Guard on the table side of a surgical arm's turning column. Heights are from the column's swivel seam, y from its axis toward the table.

- Keeps a patient's arm and the drapes off two gas springs. Below the arm they sweep a radius of 64 mm, widest at 200 mm height; their upper eyes reach 74 mm, at 280 mm height. The arm itself passes at 240 mm.
- Below the seam it continues a round cover, Ø122, its top at −30 mm, which is cut away on the table side (from y −5.4) down to −125.4 mm. Inside are parts up to Ø107.
- It rests on a clamp jaw 76 mm wide: top at −42 mm, leaning 0.6° along y, two M4 threads at x ±32, y 71.
- The table's rail runs along x, its face at y 62, below −58 mm. A second jaw, also 76 mm wide, moves below the rail; its stem, 24 mm wide, runs on down past −125 mm.
- Load: drapes and light knocks. Disinfectant.
- White; taken off for service. 150 a year.

This is a tall, thin half-shell, about 335 mm high. Milled from solid it would be nearly all chips, so it is worth a mould even at 150 a year. PC-ABS is tough and comes out white, without paint. It must be a grade made for hospital disinfectants, as plain PC-ABS can crack from them where it is stressed, such as under the screws.

The upper part has 70 mm inside radius, 6 mm clear of the springs' bodies, and ends at 210 mm, 30 mm below the arm. A cone leads down to a skirt of 61 mm outside radius, flush with the cover and open in front for the jaw. The wall is 3 mm.

By itself the guard leaves the springs' upper ends open. With the arm lowered, 66 mm of bare rod lie between each spring's body and its upper eye, up to 264 mm height. They shrink to 11 mm as the arm is raised, and can catch a finger that reaches over the guard. The arm leaves no room for a higher guard, so I ask the springs' designer for a thin tube on each rod, Ø20 outside and 75 mm long, that is fixed under the upper eye and slides over the spring's 18 mm body. With the arm lowered it still covers 9 mm of the body. Its upper end needs a 2 mm chamfer, or it would pass the lug that holds the eye by only 0.4 mm. The trap on the rods stays open until these tubes are fitted.

The tube passes the guard's top edge with 3 mm to spare, so a finger held between them can still be squeezed as the arm is lowered. To leave 25 mm for it, the guard would have to stand 22 mm further out. The brief doesn't say whether the table leaves that room, so I put it to the lead engineer: a wider guard, or a warning on this one's edge.

I keep the mould to two halves: the cavity leaves toward the table, the core toward the column. So the side wings open by 1°, top and foot lean by 1°, and the 4 mm lip that lies on the jaw has the jaw's own 0.6°. The lip's two screw holes run across the draw; they are drilled afterwards, which saves slides. Two shallow finger dents help to lift it off.

The part in build123d (millimetres):

```python
"""Shield."""

import math
from functools import cache
from build123d import *

CLEAR = {2.5: 2.9, 3: 3.4, 4: 4.5, 5: 5.5, 6: 6.6, 8: 9}
JAW_HALF = 38
JAW_BACK = 80
JAW_TOP = -42
SLEEVE_R = 61
SLEEVE_TOP = -30
SHIELD_R, SHIELD_TOP, SHIELD_CONE, SHIELD_WALL, SHIELD_EDGE, SKIRT_EDGE, SKIRT_BOTTOM = 73, 210, 36, 3, -13, -5, -125
SKIRT_CORNER = 10.2
LIP = 4
LIP_ROOT = 40
LIP_SCREW = (32, 71)
DENT_R, DENT_DEPTH, DENT_ANGLE, DENT_Z = 25, 1.1, 21, -105
DRAFT, LIP_DRAFT = 1, 0.6
DOWN = (Align.CENTER, Align.CENTER, Align.MAX)


def outline(points, plane=Plane.XY):
    """A closed outline. A third number breaks that corner: positive a chamfer, negative a radius."""
    corners = [p[:2] for p in points]
    if sum(a[0] * b[1] - b[0] * a[1] for a, b in zip(corners, corners[1:] + corners[:1])) < 0:
        corners.reverse()
    with BuildSketch(plane) as sketch:
        Polygon(*corners, align=None)
        for u, v, size in (p for p in points if len(p) == 3):
            corner = sketch.vertices().sort_by_distance((u, v, 0))[0]
            chamfer(corner, size) if size > 0 else fillet(corner, -size)
    return sketch.sketch


def polar(r, angle, z=0.0):
    return r * math.cos(math.radians(angle)), r * math.sin(math.radians(angle)), z


def circle(r, angles, z, down=False):
    """Places on a circle, on a face that looks up or down."""
    return [Pos(*polar(r, a, z)) * Rot(180 * down, 0, 0) for a in angles]


def drill(places, d, depth, point=False):
    with Locations(*places):
        Cylinder(d / 2, depth, align=DOWN, mode=Mode.SUBTRACT)
    if point:
        with Locations(*(p * Pos(0, 0, -depth) for p in places)):
            Cone(0, d / 2, 0.3 * d, align=DOWN, mode=Mode.SUBTRACT)


def rise(length, angle):
    return length * math.tan(math.radians(angle))


def lip_screws(z):
    return [Pos(side * LIP_SCREW[0], LIP_SCREW[1], z) for side in (1, -1)]


def lip_face(z, way):
    """A drafted face of the shield's lip, at height z under its screws. The fixed jaw's top leans with it."""
    lean = rise(way, LIP_DRAFT)
    return Plane(origin=(0, 0, z - lean * LIP_SCREW[1]), x_dir=(1, 0, 0), z_dir=(0, -lean, 1))


def shield_skin(solid=False):
    """Round toward the table; its wings run on straight, opening by the mould's draft."""
    outer = [(SLEEVE_R, SKIRT_BOTTOM), (SLEEVE_R, 0, -20), (SHIELD_R, SHIELD_CONE, -20), (SHIELD_R, SHIELD_TOP)]
    inner = [(SHIELD_R - SHIELD_WALL, SHIELD_TOP), (SHIELD_R - SHIELD_WALL, SHIELD_CONE + 0.5, -17), (SLEEVE_R - SHIELD_WALL, 0.5, -23), (SLEEVE_R - SHIELD_WALL, SKIRT_BOTTOM)]
    with BuildPart() as part:
        section = outline(outer + ([(0, SHIELD_TOP), (0, SKIRT_BOTTOM)] if solid else inner), Plane.XZ.rotated((0, 0, DRAFT)))
        revolve(section, Axis.Z, 90 - DRAFT)
        extrude(section, 3 - SHIELD_EDGE, dir=polar(1, DRAFT - 90))
        mirror(about=Plane.YZ)
        with Locations(*circle(SLEEVE_R + DENT_R - DENT_DEPTH, (DENT_ANGLE, 180 - DENT_ANGLE), DENT_Z)):  # finger dents
            Sphere(DENT_R, rotation=(0, 0, 90), mode=Mode.SUBTRACT)
        if solid:
            extrude(outline([(0, 0), (1, SHIELD_EDGE - 3), (-1, SHIELD_EDGE - 3)], Plane.XY.offset(SKIRT_BOTTOM)), SHIELD_TOP - SKIRT_BOTTOM)
    return part.part


def shield_ends():
    """Top and foot lean by the draft."""
    fall = (SHIELD_R + 1 - SHIELD_EDGE) * math.tan(math.radians(DRAFT))
    return extrude(outline([(SHIELD_EDGE, SHIELD_TOP), (SHIELD_EDGE, SKIRT_BOTTOM), (SHIELD_R + 1, SKIRT_BOTTOM + fall), (SHIELD_R + 1, SHIELD_TOP - fall)], Plane.YZ), SHIELD_R + 1, both=True, mode=Mode.PRIVATE)


def jaw_window():
    corners = [(JAW_HALF + 1, LIP_ROOT), (JAW_HALF + 1.5, SLEEVE_R + 3), (-JAW_HALF - 1.5, SLEEVE_R + 3), (-JAW_HALF - 1, LIP_ROOT)]
    return extrude(outline(corners, lip_face(JAW_TOP, 1)), SKIRT_BOTTOM, mode=Mode.PRIVATE)


@cache
def moulded_shield():
    skin, ends, window, root = shield_skin(), shield_ends(), jaw_window(), LIP_ROOT
    with BuildPart() as part:
        add(skin)
        add(ends, mode=Mode.INTERSECT)
        extrude(outline([(SHIELD_EDGE, SHIELD_TOP + 0.5, -35), (SHIELD_EDGE, SLEEVE_TOP + 0.3), (SKIRT_EDGE, SLEEVE_TOP), (SKIRT_EDGE, SKIRT_BOTTOM - 0.2, -SKIRT_CORNER), (2 * SHIELD_R, SKIRT_BOTTOM - 0.2),
                         (2 * SHIELD_R, SHIELD_TOP + 0.5)], Plane.YZ), SHIELD_R + 1, both=True, mode=Mode.INTERSECT)
        add(window, mode=Mode.SUBTRACT)
        with BuildPart():  # the lip lies on the fixed jaw
            extrude(outline([(JAW_HALF + 4.6, root), (JAW_HALF + 4, JAW_BACK - 4, -3), (-JAW_HALF - 4, JAW_BACK - 4, -3), (-JAW_HALF - 4.6, root)], lip_face(JAW_TOP, 1)), 2 * LIP)
            split(bisect_by=lip_face(JAW_TOP + LIP, -1), keep=Keep.BOTTOM)
            Cylinder(SLEEVE_R - 1, -2 * SKIRT_BOTTOM, mode=Mode.SUBTRACT)
    return part.part


@cache
def make_shield():
    with BuildPart() as part:
        add(moulded_shield())
        drill(lip_screws(JAW_TOP + LIP + 1), CLEAR[4], LIP + 2)
    return part.part


result = make_shield()
```
